- Seals a payload socket into the top plate of an outdoor robot, where rain can stand.
- The socket has a flange 25 mm across and a body 13 mm across. It sits in a round seat of 25.2 mm with a 13.2 mm hole through its middle.
- Three M2 screws on a 19.5 mm circle pull the flange down. Their threads go right through the plate and are sealed with thread lock.
- Tightened, the flange should stand 0.8 mm above the seat's floor. Nothing else stops it.
- Each socket carries about 60 N of payload and is pulled and pushed as the robot rolls.
- Four to a robot, 20 a year; -10 to 45 °C.

Here the gasket is also what the socket stands on. Foam would let the flange rock under the payload, so I choose solid EPDM, which stands rain and sun.

A 1 mm sheet squeezed to 0.8 gives up a fifth of its thickness. Solid rubber only gives way sideways, and between the seat's wall, the socket's body and the screws there is room for 285 mm³ at a height of 0.8 mm. A ring that filled the flange, with a 13.2 mm bore to match the hole in the plate, would hold 340, and the flange would stop at about 0.95 mm. So I make the ring 24 mm outside and 15 mm in the bore. It holds 262 mm³. In sheet of 50 Shore A the squeeze takes roughly 1000 N, or 350 N a screw; a stainless M2 (A2-70) bears about 900 N before it yields.

The ring's three screw holes are 2.4 mm. They leave 1 mm of rubber toward the bore and as much toward the rim, so water from the rim has to pass rubber on either side of a screw. Water that runs down a screw from its head passes none: the thread lock has to stop it. It is cut by laser from sheet, without a tool.

CAD program (CadQuery, mm):

```python
"""Socket gasket."""

import math
import cadquery as cq

CLEAR = {2: 2.4, 3: 3.4, 4: 4.5, 5: 5.5, 6: 6.6, 8: 9}


def circle_of(radius, count, start=0):
    return [(radius * math.cos(a), radius * math.sin(a)) for a in (math.radians(start + 360 * k / count) for k in range(count))]


GASKET_T = 1
SOCKET_D = 25
SOCKET_BODY = 13
SOCKET_SCREWS = circle_of(9.75, 3)
SOCKET_RING = (SOCKET_D - 1, SOCKET_BODY + 2)  # outside and bore; leaves the squeezed rubber room to spread


def disc_with_holes(outside, bore, thickness, *patterns):
    disc = cq.Workplane("XY").circle(outside / 2).circle(bore / 2).extrude(thickness)
    for points, d in patterns:
        disc = disc.cut(cq.Workplane("XY").pushPoints(points).circle(d / 2).extrude(thickness))
    return disc


result = disc_with_holes(*SOCKET_RING, GASKET_T, (SOCKET_SCREWS, CLEAR[2]))
```
